This plate is the moving top of a linear stage and carries a rotary table. Datum: the plate's middle; x along the travel, y back.

Underneath, all in one plane:
- four guide blocks, 84 x 48 mm, at x = ±70, y = ±95, each with M6 threads on 35 x 35
- two rail clamps at x = 0, y = ±95, M6 threads on 20 (x) x 35 (y)
- a ball nut housing, M8 threads at x = ±11, y = ±42

On top:
- the rotary table's flat base, which covers everything up to y = ±110; M8 x 60 screws come down at x = ±100, y = ±88 and reach 19 mm below the base
- a still stem on the centre, 20 mm with flats 14 mm apart, that enters 6 mm and must not turn

At the rear edge, a bracket for a drag chain: two M5 screws at x = -41 and -21, 15 mm above the underside. The chain and its fixed bracket begin 136 mm behind the middle.

Load: 1,400 N down, up to 68 mm off centre, with 700 N sideways, both at the weld, 183 mm above the plate's underside. 20 a year.

The rotary base covers most of the top and laps every screw into the guides, so their heads must sink below it. At 24 mm thick the plate takes an M8 head 9 mm deep with 15 mm of steel under it, and gives the rotary table's screws their full 19 mm of thread.

The plate is 260 mm square. It covers all blocks, which reach 112 and 119 mm out, and stays 6 mm short of the chain. The load's 68 mm lever falls inside the blocks' pitch, but the sideways force tilts the plate too: 1,400 N x 68 mm + 700 N x 183 mm = 223 N m. Over the 140 mm between the blocks that makes 1,600 N, against 700 N of load on each pair, so at worst one pair is pulled up with 900 N. Blocks on profile rails hold both ways, and the pair's eight M6 screws carry this easily.

It has 24 counterbored M6 holes for blocks and clamps, four M8 for the nut housing, and four tapped M8. A slot of 30 x 14.2 mm, 7 mm deep, holds the stem by its flats. Two M5 threads in the rear edge take the chain's bracket.

S235 is laser-cut, then ground on both faces, because blocks and rotary base both need a true plane. Slot and counterbores are milled. Blackening protects it without adding thickness.

The part in build123d (millimetres):

```python
"""Cross slide; the origin is the middle of its underside, z up."""

import math
from itertools import product as combinations
from build123d import *

UP = (0, 0, 1)
RIGHT = (1, 0, 0)
BACK = (0, 1, 0)
ADD, CUT = Mode.ADD, Mode.SUBTRACT


def both(offset, middle=0):
    return middle - offset, middle + offset


def span(size, middle=0):
    return both(size / 2, middle)


def grid(x, y, z):
    """Every point that the given coordinates make; each is a number or several."""
    return list(combinations(*(v if isinstance(v, tuple) else (v,) for v in (x, y, z))))


def onto(points, x=None, y=None, z=None):
    """The same pattern on another face."""
    return [tuple(old if new is None else new for old, new in zip(p, (x, y, z))) for p in points]


def placed(places, points):
    """Points of a piece, in the frame in which its copies stand."""
    return [tuple(round(v, 4) for v in (place * Pos(p)).position) for place in (places if isinstance(places, list) else [places]) for p in points]


pitch = {3: 0.5, 4: 0.7, 5: 0.8, 6: 1, 8: 1.25, 10: 1.5, 12: 1.75, 16: 2, 20: 2.5}
clear = {3: 3.4, 4: 4.5, 5: 5.5, 6: 6.6, 8: 9, 10: 11, 12: 13.5, 16: 17.5}
sink_d = {3: 6.5, 4: 8, 5: 10, 6: 11, 8: 15, 10: 18, 12: 20}
sink = {3: 3.5, 4: 4.5, 5: 5.5, 6: 6.5, 8: 9, 10: 11, 12: 13}
stage_t = 24
riser_seat = 46
guides = {25: dict(w=23, h=22, sink=9, m=6, top=40, block=(84, 48), holes=(35, 35), thread=9, gap=5.5),
          20: dict(w=20, h=17.5, sink=8.5, m=5, top=30, block=(77, 44), holes=(36, 32), thread=7, gap=4.6)}  # profile rails to ISO 12090
stage_gap = riser_seat + guides[25]["top"]
x_gauge = 95
x_blocks = 70
brake_holes = (20, 35)
housing_screws = grid(both(11), both(42), stage_gap)
slide_x = both(130)
slide_y = both(130)
chain_h = 24
chain_lift = 3
chain_r = 75
chain_rise = 2 * chain_r + chain_h
chain_out = 30
driver_drop = 82
chain_tray = ((-300, 200), (121, 185), 6)
chain_driver_screws = grid(chain_out, both(10), -driver_drop)
x_chain_lead = -31
rotary_t = 50
rotary_screws = grid(both(100), both(88), rotary_t)
stem_slot = (30, 14.2, 7)


def facing(points, way):
    return [Plane(p, z_dir=way).location for p in points]


def flat(normal, at):
    """The sketch plane square to an axis, on which x, y, z keep their order: (y, z), (x, z) or (x, y)."""
    return {"x": Plane.YZ.offset(at), "y": Plane.XZ.offset(-at), "z": Plane.XY.offset(at)}[normal]


def prism(corners, normal, limits, mode=ADD):
    """An outline extruded between two limits; a corner's third number is its radius."""
    with BuildSketch(flat(normal, limits[0])) as outline:
        Polygon(*(c[:2] for c in corners), align=None)
        for radius in sorted({c[2] for c in corners if len(c) > 2 and c[2]}):
            spots = [c[:2] for c in corners if len(c) > 2 and c[2] == radius]
            fillet([v for v in outline.vertices() if any(math.dist((v.X, v.Y), s) < 1e-4 for s in spots)], radius)
    extrude(outline.sketch, limits[1] - limits[0], dir={"x": RIGHT, "y": BACK, "z": UP}[normal], mode=mode)


def block(x, y, z, mode=ADD, r=0, along="z"):
    """A box between limits, with its edges along one axis rounded to r."""
    u, v, w = {"x": (y, z, x), "y": (x, z, y), "z": (x, y, z)}[along]
    prism([(u[0], v[0], r), (u[1], v[0], r), (u[1], v[1], r), (u[0], v[1], r)], along, w, mode)


def revolved(profile, points=((0, 0, 0),), way=UP, mode=ADD):
    """A profile of (radius, height) turned about the axis through each point; a corner's third number is its radius."""
    with BuildSketch(Plane.XZ) as half:
        Polygon(*(c[:2] for c in profile), align=None)
        for r, z, radius in (c for c in profile if len(c) > 2):
            fillet(half.vertices().sort_by_distance((r, z, 0))[0], radius)
    shape = Solid.revolve(half.sketch.face(), 360, Axis.Z)
    with Locations(*facing(points, way)):
        add(shape, mode=mode)


def rod(d, limits, points=((0, 0, 0),), way=UP, bore=0, mode=ADD):
    revolved([(bore / 2, limits[0]), (d / 2, limits[0]), (d / 2, limits[1]), (bore / 2, limits[1])], points, way, mode)


def drill(points, way, d, deep):
    rod(d, (-deep, 0), points, way, mode=CUT)


def tap(points, way, m, deep, fine=None):
    """A blind thread over a core hole that is three pitches deeper."""
    core, end = (m - (fine or pitch[m])) / 2, deep + 3 * (fine or pitch[m])
    revolved([(0, 0), (m / 2, 0), (m / 2, -deep), (core, -deep), (core, -end), (0, -end - core * math.tan(math.radians(20)))], points, way, CUT)


def counterbore(points, way, m, deep):
    revolved([(0, 0), (sink_d[m] / 2, 0), (sink_d[m] / 2, -sink[m]), (clear[m] / 2, -sink[m]), (clear[m] / 2, -deep), (0, -deep)], points, way, CUT)


def block_places(blocks, gauge):
    return grid(both(blocks), both(gauge), 0)


def carriage_holes(blocks, gauge):
    patterns = [(p, guides[25]["holes"]) for p in block_places(blocks, gauge)] + [(p, brake_holes) for p in grid(0, both(gauge), 0)]
    return [hole for (x, y, _), (a, b) in patterns for hole in grid(span(a, x), span(b, y), 0)]


def axis_carriage(place, blocks, gauge):
    counterbore(placed(place, onto(carriage_holes(blocks, gauge), z=stage_t)), UP, 6, stage_t)
    counterbore(placed(place, onto(housing_screws, z=stage_t)), UP, 8, stage_t)


with BuildPart() as part:
    block(slide_x, slide_y, (0, stage_t), r=10)
    axis_carriage(Pos(), x_blocks, x_gauge)
    drill(onto(rotary_screws, z=stage_t), UP, 8, stage_t)
    tap([(x_chain_lead + y, slide_y[1], chain_tray[2] + chain_lift + chain_rise + z - stage_gap) for _, y, z in chain_driver_screws], BACK, 5, 11)
    block(span(stem_slot[0]), span(stem_slot[1]), (stage_t - stem_slot[2], stage_t), CUT, 5)  # keeps the rotary union's stem from turning

result = part.part
```
